Design the pad of a track shoe: 48 per machine, 2,880 a year. Datum is the line through the link pins, midway between them.

Two steel links run along the track, 53 either side of the middle. Their bars are 20 × 16 and their pins 132 apart. The eyes are 28 across, and the gap between the two links' forked ends is 71. A 12 mm steel cross bar joins the links, from 13 on the tyre side to 9 on the floor side. At each end a horn, between 70 and 82 from the middle, reaches 40 toward the tyre. The pad holds all of this.

A treaded tyre 120 wide drives the pad by friction, runs on a surface 15 from the pin line, and must not wander off. The wheel's disc, 8 thick, lies against the tyre's outer side; its edge comes within 16.5 of that surface at the front wheels and 27.5 at the rear. A pad takes up to 5.5 kN. The links must stay off concrete and rubble.

Grip, wear and a hold on the steel all point to natural rubber, moulded and cured round the welded bar and links. At 2,880 a year one mould is well used.

The body is 70 mm along the track and 170 mm wide. Under 5.5 kN it sees 5,500 / 11,900 = 0.46 MPa. The tread lies 32 mm below the pin line, 18 mm beyond the links' eyes, and that is the wear allowance.

Lugs 18 mm thick and 28 mm high enclose the steel horns with 3 mm of cover. They stand 134 mm apart. At the front wheels they reach past the disc's edge, so tyre and disc, 128 mm together, have 6 mm of side play in all. A tab 70 mm wide reaches 22 mm between the forked link ends and narrows the gap that the tyre has to cross.

Three grooves, 8 mm wide and 24 mm deep, face the tyre. They grip its tread and thin the rubber so that it cures through. Two slanted slots, 6 mm deep, cut the floor side.

The model, in CadQuery:

```python
"""Track pad. Along x, with its tread toward +z; the two chain links, welded into the core, are moulded in."""

import cadquery as cq

PITCH = 132
PAD_LENGTH, PAD_WIDTH, LUG_HEIGHT, LUG_THICK, PAD_EDGE = 70, 170, 28, 18, 10
PAD_BACK, PAD_TREAD = 15, 32  # from the pin line to the tyre and to the floor: a new tread stands 18 proud of the links' eyes
PAD_SIPE, PAD_SIPE_Y, PAD_SIPE_SLANT = (58, 6, 6), 42, 25
PAD_TAB = (22, 70)
PAD_GROOVE, PAD_GROOVES = (8, 24), [(-38, 54), (-19, 76), (20, 76)]  # place and length; they grip the tyre's tread, and let the pad cure through
CORE_THICK, CORE_Z, CORE_COVER = 12, (-13, 9), 3  # steel cross bar with a guide horn in each lug
CHAIN_Y = 53
LINK_BAR = (20, 16)


def outline(corners):
    """A closed outline through corners (x, y) or (x, y, radius)."""
    points = [c[:2] for c in corners]
    sketch = cq.Sketch().polygon(points + points[:1])
    for c in corners:
        if len(c) > 2:
            corner = cq.selectors.NearestToPointSelector((c[0], c[1], 0))
            sketch = sketch.reset().vertices(corner).fillet(c[2])
    return sketch.reset()


def symmetric(half):
    """Corners of an outline from those on its +x side."""
    return half + [(-c[0], *c[1:]) for c in reversed(half)]


def core_outline():
    """Across the shoe, with a notch for each link."""
    (low, high), outer, inner, tip = CORE_Z, PAD_WIDTH / 2 - CORE_COVER, PAD_WIDTH / 2 - LUG_THICK + CORE_COVER, CORE_COVER - PAD_BACK - LUG_HEIGHT
    (near_side, far_side), floor = (CHAIN_Y + side * LINK_BAR[0] / 2 for side in (-1, 1)), -LINK_BAR[1] / 2
    return outline(symmetric([(inner, low, 3), (inner, tip, 3), (outer, tip, 3), (outer, high, 6), (far_side, high), (far_side, floor), (near_side, floor), (near_side, high)]))


half, edge, tip = PAD_WIDTH / 2, PAD_WIDTH / 2 - LUG_THICK, -PAD_BACK - LUG_HEIGHT
section = symmetric([(edge, -PAD_BACK, 3), (edge, tip, 3), (half, tip, 3), (half, PAD_TREAD, PAD_EDGE)])
pad = cq.Workplane("YZ").placeSketch(outline(section)).extrude(PAD_LENGTH / 2, both=True)

tab = [(0, PAD_TAB[1] / 2), (-PAD_LENGTH / 2 - PAD_TAB[0], PAD_TAB[1] / 2, 6), (-PAD_LENGTH / 2 - PAD_TAB[0], -PAD_TAB[1] / 2, 6), (0, -PAD_TAB[1] / 2)]
back = cq.Workplane("XY", origin=(0, 0, -PAD_BACK))
pad = pad.union(back.placeSketch(outline(tab)).extrude(PAD_BACK + PAD_TREAD))

for side in (-1, 1):
    sipe = (
        cq.Workplane("XY", origin=(0, side * PAD_SIPE_Y, PAD_TREAD))
        .slot2D(*PAD_SIPE[:2], angle=side * PAD_SIPE_SLANT)
        .extrude(-PAD_SIPE[2])
    )
    pad = pad.cut(sipe)

for x, length in PAD_GROOVES:
    groove = (
        cq.Workplane("XY", origin=(x, 0, -PAD_BACK))
        .slot2D(length, PAD_GROOVE[0], angle=90)
        .extrude(PAD_GROOVE[1])
    )
    pad = pad.cut(groove)

links = cq.Workplane("XY").pushPoints([(0, -CHAIN_Y), (0, CHAIN_Y)]).box(PITCH, *LINK_BAR)
core = cq.Workplane("YZ").placeSketch(core_outline()).extrude(CORE_THICK / 2, both=True)
pad = pad.cut(links).cut(core)

result = pad
```
